- Job: closes the front of a survey drone's internal frame and holds up the front end of the nose deck.
- Datum: the drone's centre plane and the deck's mid-plane.
- Deck: a 5 mm sheet meeting the bulkhead squarely from behind, with two tongues 30 mm wide, centred 35 mm either side.
- Pod shell here: inside height from 29 mm below the deck plane to 126 mm above it at the centre. It is 94 mm wide to each side at its seam, 67 mm above the deck plane.
- A bonded tape inside the seam needs 10 mm on each side.
- Load: a 0.6 kg camera hangs from the deck 78 mm behind the bulkhead; the deck's other support is 314 mm behind. Flight load factor 3.8.
- Damp outdoor air inside the pod.
- 60 a year.

Three quarters of the camera's weight comes to this end of the deck: 0.6 kg × 9.81 × 3.8 × 0.75 = 17 N. Strength isn't the issue; fit and weight are. I cut it by laser from 5 mm birch plywood, which bonds well with epoxy and needs no tool for a curved outline.

The edge follows the shell with about 0.2 mm for glue at the front face only. The shell widens aft and the laser cuts square, so the gap opens to 2–3 mm at the rear face. A fillet of thickened epoxy has to fill it along both curved edges. The bulkhead stops 84 mm either side of the centre in short upright edges, which leaves the seam tape its 10 mm. Two slots of 30.2 × 5.2 mm take the deck's tongues, so the deck sets its own height and squareness while the glue cures.

A window of 100 × 70 mm with 14 mm corner radii saves about 24 g at the very nose. It leaves 20 mm of wood above the slots and 34 mm at each side.

Bare birch swells and in time rots in the pod's damp air. The sheet must be an exterior-glued grade, and the faces, the upright edges and the window's edge need a coat of thin epoxy once the deck is glued in.

CAD program (CadQuery, mm):

```python
"""Nose bulkhead, built where it stands on the drone: x runs aft from the nose, y to the right from the centre plane, z up from the ground.
The bulkhead's mid-thickness is at x = 130, and the deck's mid-plane at z = 417."""

import math
import cadquery as cq

TAPE_LAP = 10
CHINE_Z = [(0, 477), (112, 483), (290, 498), (452, 515), (585, 533), (695, 551), (756, 559), (795, 561), (1050, 552.5), (1280, 545), (1350, 538), (1453, 511), (1575, 484), (1730, 454)]
CROWN_Z = [(2, 477), (8, 486), (30, 502), (112, 538), (259, 577), (450, 605), (640, 618), (770, 620), (906, 621), (1207, 609), (1281, 604), (1400, 590), (1500, 567), (1600, 528), (1680, 485), (1729, 454.2)]
KEEL_Z = [(2, 477), (8, 467), (30, 448), (112, 396), (210, 350), (350, 304), (515, 275), (750, 268), (1150, 270), (1400, 274), (1500, 281), (1580, 301), (1650, 348), (1700, 408), (1729, 454.2)]
POD_WIDTH = [(2, 0), (8, 14), (30, 35), (112, 86), (290, 151), (452, 180), (620, 199), (800, 210), (1050, 208), (1300, 186), (1400, 163), (1575, 100), (1722, 29), (1729, 0)]
FULLNESS = {1: 2.45, -1: 3.2}  # of the sections above and below the chine
PLY = 5
TENON = 30
NOSE_X = 130
NOSE_DECK_Z = 417
DECK_TENONS = 35
FIT = 0.2  # play of a tenon in its slot


def curve(rows):
    """A fair curve through rows of (x, value) that never overshoots them."""
    xs, vs = zip(*sorted(rows))
    steps = [b - a for a, b in zip(xs, xs[1:])]
    rates = [(b - a) / h for a, b, h in zip(vs, vs[1:], steps)]
    inner = [3 * (g + h) / ((2 * h + g) / p + (h + 2 * g) / q) if p * q > 0 else 0 for p, q, g, h in zip(rates, rates[1:], steps, steps[1:])]
    slopes = [rates[0], *inner, rates[-1]]

    def value(x):
        k = sum(x >= knot for knot in xs[1:-1])
        t, h = min(max((x - xs[k]) / steps[k], 0), 1), steps[k]
        return (1 + 2 * t) * (1 - t) ** 2 * vs[k] + t * (1 - t) ** 2 * h * slopes[k] + t * t * (3 - 2 * t) * vs[k + 1] + t * t * (t - 1) * h * slopes[k + 1]

    return value


chine_z, crown_z, keel_z, pod_width = map(curve, (CHINE_Z, CROWN_Z, KEEL_Z, POD_WIDTH))


def hull_z(x, y, side):
    """Height of the inside of the upper (1) or lower (-1) fuselage shell, ahead of the wing."""
    pod = max(1 - (abs(y) / pod_width(x)) ** FULLNESS[side], 0)
    return chine_z(x) + pod * ((crown_z if side > 0 else keel_z)(x) - chine_z(x))


def bonded_z(x, y, side):
    """Height of the edge of a plywood bulkhead that is bonded to a shell."""
    x = min((x - PLY / 2, x + PLY / 2), key=lambda face: side * hull_z(face, y, side))
    slope = math.hypot(hull_z(x + 0.5, y, side) - hull_z(x - 0.5, y, side), hull_z(x, y + 0.5, side) - hull_z(x, y - 0.5, side))
    return hull_z(x, y, side) - side * 0.2 * math.hypot(1, slope)


half = pod_width(NOSE_X) - TAPE_LAP  # clears the chine tapes
ys = [half * math.sin(math.pi * k / 32) / math.sin(math.pi * 13 / 32) for k in range(-13, 14)]
lower, upper = ([(y, bonded_z(NOSE_X, y, side)) for y in ys] for side in (-1, 1))

window = (
    cq.Workplane("YZ", origin=(NOSE_X, 0, 475))
    .box(100, 70, 2 * PLY)
    .edges("|X")
    .fillet(14)
)

# slots for the deck's tenons
mortises = (
    cq.Workplane("YZ", origin=(NOSE_X, 0, NOSE_DECK_Z))
    .pushPoints([(-DECK_TENONS, 0), (DECK_TENONS, 0)])
    .box(TENON + FIT, PLY + FIT, 2 * PLY)
)

result = (
    cq.Workplane("YZ", origin=(NOSE_X, 0, 0))
    .moveTo(*lower[0])
    .spline(lower[1:], includeCurrent=True)
    .lineTo(*upper[-1])
    .spline(upper[-2::-1], includeCurrent=True)
    .close()
    .extrude(PLY / 2, both=True)
    .cut(window)
    .cut(mortises)
)
```
